A steering handle swings on a vertical pin and is locked by a knob that draws its hub down. Heights count from the underside of the fixed arm.

- Fixed arm: 38.1 mm square steel tube, 2.1 mm wall, bored 25 mm through. A steel disc bored 25 mm lies on it up to 45.1 mm. The pin is joined permanently to the arm.
- Hub: a 25 mm bush from 48.1 to 78.1 mm; the hub's top is at 94.1 mm and sinks up to 1 mm as the brake wears.
- Knob: M10 stud, its tip at 76.1 mm, pulling 4.4 kN.
- Keeper: an M5 screw through the hub at 84.1 mm, its tip 10 mm from the axis. It must hold the handle on when the knob is out, yet let it turn.
- Tipping load: 146 N m.
- Ten a year.

Because it is welded into the arm, the pin is turned from S235. At 24.95 mm diameter it runs in the bush with 0.05 mm of play. The tipping load alone gives 146,000 / 1,525 = 96 MPa where it leaves the disc, and there it is still solid.

A head of 30 mm diameter and 10 mm height bears under the arm and takes the knob's pull. The shank ends at 92 mm, 2.1 mm below the hub's top, so the knob presses on the hub and not on the pin, even after 1 mm of wear.

The M10 thread is 24 mm deep, 8 mm more than the stud reaches. The keeper's groove is 7 mm wide, which gives the screw 1 mm up and down. Its 19 mm root leaves 4.5 mm of wall round the thread.

The model, in CadQuery:

```python
"""Pivot pin."""

import cadquery as cq

SIDES = (-1, 1)
LEAD_IN = 0.5
PITCH = {4: 0.7, 5: 0.8, 6: 1, 8: 1.25, 10: 1.5, 12: 1.75}  # ISO metric coarse
TAP_DRILL = {4: 3.3, 5: 4.2, 6: 5, 8: 6.8, 10: 8.5, 12: 10.2}
ARM = 38.1
ARM_Z = 148
PIN_D, PIN_PLAY, PIN_L, PIN_HEAD_D, PIN_HEAD_H, PIN_THREAD = 25, 0.05, 92, 30, 10, 24
DISC_FLOOR = 7
CONE_GAP = 2
KEEPER_Z, PIN_GROOVE_D, PIN_GROOVE_W = 37, 19, 7  # a screw in the hub runs in the pin's groove and keeps the handle on without the knob
DISC_Z = ARM_Z + ARM / 2
HUB_Z = DISC_Z + DISC_FLOOR + CONE_GAP


def tapped(body, d, depth):
    """A chamfered blind thread in the top of the body, with its tap drill three pitches deeper."""
    return (
        body.faces(">Z").workplane().hole(TAP_DRILL[d], depth + 3 * PITCH[d])
        .faces(">Z").workplane().cskHole(d, d + 2 * LEAD_IN, 90, depth)
    )


def turned(points):
    """A turned piece from its half section (r, z)."""
    return cq.Workplane("XZ").polyline(points).close().revolve(360, (0, 0), (0, 1))


def groove(spec, open_at):
    diameter, start, end = spec
    return turned([(diameter / 2, start), (open_at / 2, start), (open_at / 2, end), (diameter / 2, end)])


PIN_GROOVE = (PIN_GROOVE_D, *[HUB_Z + KEEPER_Z - (DISC_Z - ARM) + s * PIN_GROOVE_W / 2 for s in SIDES])

r, c = (PIN_D - PIN_PLAY) / 2, 2 * LEAD_IN
pin = turned([(0, -PIN_HEAD_H), (PIN_HEAD_D / 2 - c, -PIN_HEAD_H), (PIN_HEAD_D / 2, c - PIN_HEAD_H), (PIN_HEAD_D / 2, 0),
              (r, 0), (r, PIN_L - c), (r - c, PIN_L), (0, PIN_L)])
pin = pin.cut(groove(PIN_GROOVE, PIN_D))
pin = tapped(pin, 10, PIN_THREAD)

result = pin
```
